In a robot's elbow, a motor pinion drives this wheel, which turns the hollow input of a 36.57:1 reducer.

- Pinion: 22 teeth, module 1.5, 20 degrees, 75 mm from the wheel's axis.
- Reducer input: a 54 mm seat and a flat flange with six M5 threads on a 69 mm circle. The screws are 20 mm long and need at least 5 mm of thread.
- The pinion brings up to 9.6 N m, at up to 4,000 rpm, in both directions.
- The wheel runs in oil.
- The shop can't grind tooth flanks.
- 1,500 a year.

The centre distance fixes the teeth: 2 × 75 / 1.5 = 100 in all, so the wheel has 78 and is 120 mm across the tips.

At the pinion's 16.5 mm radius, 9.6 N m is 582 N on the teeth. A 14 mm face carries that at roughly 65 MPa of root bending, which is little for case-hardened 16MnCr5. It also leaves the screws 6 mm of thread.

The wheel is a plain disc, turned from hollow bar, drilled, hobbed, hardened and then ground in the bore. The 54 mm seat centres it, and six 5.5 mm clearance holes let the screws clamp it without pulling it aside.

Hardening moves the flanks slightly and they can't be ground afterwards, so I take 0.06 mm off each tooth. The reducer divides that play by 36.57 before it reaches the joint.

The part in CadQuery (millimetres):

```python
"""Centre wheel 3."""

import math
import cadquery as cq

EDGE = 0.5
CLEAR = 5.5
BACKLASH = 0.06
MODULE, TEETH, WIDTH = 1.5, 78, 14
SEAT, PCD = 54, 69

r = MODULE * TEETH / 2
base, root, tip = r * math.cos(math.radians(20)), r - 1.25 * MODULE, r + MODULE
thick = MODULE * math.pi / 2 - BACKLASH


def polar(radius, angle):
    return radius * math.cos(math.radians(angle)), radius * math.sin(math.radians(angle))


def involute(radius):
    angle = math.acos(min(1, base / radius))
    return math.tan(angle) - angle


def flank(radius, side, turn=0):
    return polar(radius, turn + side * math.degrees(thick / 2 / r + involute(r) - involute(radius)))


def toothed():
    """A cylinder with involute teeth, one of them on +x."""
    middle = (root + tip) / 2
    rim = cq.Workplane("XY").moveTo(*flank(root, -1))
    for k in range(TEETH):
        turn = 360 * k / TEETH
        if k:
            rim = rim.lineTo(*flank(root, -1, turn))
        rim = (
            rim.threePointArc(flank(middle, -1, turn), flank(tip, -1, turn))
            .lineTo(*flank(tip, 1, turn))
            .threePointArc(flank(middle, 1, turn), flank(root, 1, turn))
        )
    return rim.close().extrude(WIDTH)


result = (
    toothed()
    .faces(">Z")
    .workplane(origin=(0, 0, WIDTH))
    .hole(SEAT)
    # a lead-in at both ends of the bore
    .edges("%CIRCLE")
    .filter(lambda e: e.IsClosed())
    .chamfer(EDGE)
    # the clearance holes for the screws of the sleeve
    .faces(">Z")
    .workplane(origin=(0, 0, WIDTH))
    .polarArray(PCD / 2, 0, 360, 6)
    .hole(CLEAR)
)
```
